The lever wanted here turns a cam's movement into the stretch of a small spring, which balances a valve positioner's signal. Its datum is its pivot, a ball bearing 10 mm outside and 4 mm wide. A roller on an M3 screw follows the cam from x = -43, y = 5 mm and swings the lever through 9.3 degrees. The spring's holder is clamped underneath by two M3 screws 13 mm apart along x, centred at x = -26 mm, and must shift 4 mm either way to set the span. The spring pulls with up to 1 N. A 16 mm boss stands at x = -43, y = 21 mm at the lever's own level. The lever swings level in dry air; we make 3,000 a year.

Forces are 1 N at most, so low weight and free movement count for more than strength. A flat blank of 1.5 mm stainless 304 does it, laser cut without a bend; only the pivot hole needs a second step.

The pivot hole is 10.02 mm. A laser holds only about 0.1 mm, so it cuts this hole at 9.8 mm and a reamer brings it to size. The bearing's outer ring is glued in with retaining compound; a press fit in thin sheet could pinch so small a bearing. The roller's screw has a 3.2 mm hole.

For the span, one slot 3.2 mm wide takes both clamp screws. Its end centres are 21 mm apart: 13 for the screws and 8 for the adjustment. That moves the spring's arm from 22 to 30 mm, about 15% either way. About 5 mm of metal stays between the slot and the roller's hole.

The outline is 15 mm wide round the pivot and rises only to y = 10 at the roller, which leaves 3 mm to the boss at the start of the swing.

The part in CadQuery (millimetres):

```python
"""Span lever. About its pivot."""

import cadquery as cq

SPAN_PIVOT = (43, -21)
SPAN_SPRING_X = -26
BEARING_D = 10
LINK_T = 1.5
PIVOT_D = BEARING_D + 0.02
PIVOT_EYE = 7.5
LINK_HOLE = 3.2
SLIDER_SCREWS = 13
SPAN_RANGE = 8
CAM_R = 11
ROLLER_AT = (-SPAN_PIVOT[0], -CAM_R - BEARING_D / 2 - SPAN_PIVOT[1])

(x, y), e = ROLLER_AT, PIVOT_EYE

lever = (
    cq.Workplane("XY")
    .polyline([(x - 5, -e), (e, -e), (e, e), (x + 12, e), (x + 5, y + 5), (x - 5, y + 5)])
    .close()
    .extrude(LINK_T)
    .edges("|Z")
    .filter(lambda edge: abs(edge.Center().x - (x + 12)) > 0.1)
    .fillet(3)
)
lever = (
    lever.faces(">Z")
    .workplane(origin=(0, 0, 0))
    .pushPoints([ROLLER_AT])
    .hole(LINK_HOLE)
)
lever = (
    lever.faces(">Z")
    .workplane(origin=(0, 0, 0))
    .pushPoints([(SPAN_SPRING_X, 0)])
    .slot2D(SLIDER_SCREWS + SPAN_RANGE + LINK_HOLE, LINK_HOLE)
    .cutThruAll()
)
lever = lever.faces(">Z").workplane(origin=(0, 0, 0)).hole(PIVOT_D)

result = lever
```
